Design the root fitting that joins a drone's folding arm to its pivot. Measure from the pivot axis, at mid-height of the arm. The fitting turns 57 degrees on an upright journal of 7.94 mm diameter, between two flat washers, 16 mm across. Disc springs between the body's two centre plates press the washers on the fitting, and are at their fitted height when the washers' faces are 25.8 mm apart. The arm is a tube, 25 mm outside and 23 mm inside, and its end stands 24 mm out.

Two 2.8 mm supply leads and one 2.2 mm signal lead come out of the tube and pass to one side of the pivot into the craft's body. They must not chafe as the arm folds. A bought rubber grommet, made for a 12 mm hole in a 1.5 mm panel, protects them. Full thrust puts 111 N vertically on the pivot. We need 2,400 a year, for dry outdoor use.

The leads need one side open, so the journal's post and the tube's end are joined by a single wall on the other side. That shape is constant over the height, and 2,400 a year pays for an extrusion die. I saw the 6061 section a little long, mill it to 25.8 mm along with the fits, and anodise it.

The post is round, 8 mm in radius, so the leads lie on it without meeting an edge. The wall is 4.2 mm thick and cranks outward to clear them. At the tube end, 111 N x 20 mm bends it to only 5 MPa, because it stands 25.8 mm tall. Its middle is 10.4 mm to the side of the load, so 111 N x 10.4 mm also twists it, to about 8 MPa in shear. Both are small for 6061-T6, which yields at 240 MPa.

A 22.75 mm spigot, 20 mm long, leaves a 0.25 mm epoxy gap on the diameter. A cross hole takes a 3 mm dowel, so the joint doesn't hang on glue alone. The spigot is bored 19 mm, which leaves a 1.5 mm panel with a 12 mm hole for the grommet.

The model, in build123d:

```python
"""Root plug. Bonded and pinned in a folding tube. The leads leave its bore through a grommet and lie on the round post, so that they meet no edge."""

from build123d import *

GAP = 32  # between the centre plates
TUBE_D, TUBE_BORE = 25, 23
DOWEL_D = 3
SLEEVE_D = 8
WASHER_T = 1.6
SHIM_T = 0.5
DISC_FITTED = 1
PLUG_H = GAP - 2 * (DISC_FITTED + SHIM_T + WASHER_T)
PLUG_POST_R, PLUG_WALL, PLUG_WAIST, PLUG_FLARE, PLUG_FILLET = 8, 4.2, 10, 16, 1
PLUG_SHOULDER, PLUG_NECK, PLUG_SPIGOT, PLUG_BORE, PLUG_DOWEL = 20, 24, 20, 19, 34
GUARD_HOLE = 12
GUARD_PANEL = 1.5
BOND = 0.25  # epoxy gap, on the diameter


def root_plug_section(length):
    """A round post, one wall cranked to the side, and a block for the spigot."""
    side, inner, clear = TUBE_D / 2, PLUG_POST_R - PLUG_WALL, TUBE_D / 2 - PLUG_WALL
    crank = PLUG_WALL / 3
    with BuildSketch(mode=Mode.PRIVATE) as section:
        Polygon((0, -PLUG_POST_R), (PLUG_WAIST, -PLUG_POST_R), (PLUG_FLARE, -side), (length, -side), (length, side), (PLUG_SHOULDER, side),
                (PLUG_SHOULDER, -clear), (PLUG_FLARE + crank, -clear), (PLUG_WAIST + crank, -inner), (0, -inner), align=None)
        Circle(PLUG_POST_R)
        fillet(section.vertices().filter_by_position(Axis.X, PLUG_POST_R / 2, PLUG_SHOULDER), PLUG_FILLET)
    return section.sketch


with BuildPart() as plug:
    extrude(root_plug_section(PLUG_NECK), amount=PLUG_H / 2, both=True)
    with BuildSketch(Plane.YZ.offset(PLUG_NECK)):
        Circle((TUBE_BORE - BOND) / 2)
    extrude(amount=PLUG_SPIGOT)
    for x, d in ((PLUG_SHOULDER + GUARD_PANEL, PLUG_BORE), (PLUG_SHOULDER, GUARD_HOLE)):
        with BuildSketch(Plane.YZ.offset(x)):
            Circle(d / 2)
        extrude(amount=PLUG_NECK + PLUG_SPIGOT, mode=Mode.SUBTRACT)
    chamfer(plug.edges().group_by(Axis.X)[-1], 0.4)
    Hole(SLEEVE_D / 2)
    with Locations((PLUG_DOWEL, 0)):
        Hole(DOWEL_D / 2)

result = plug.part
```
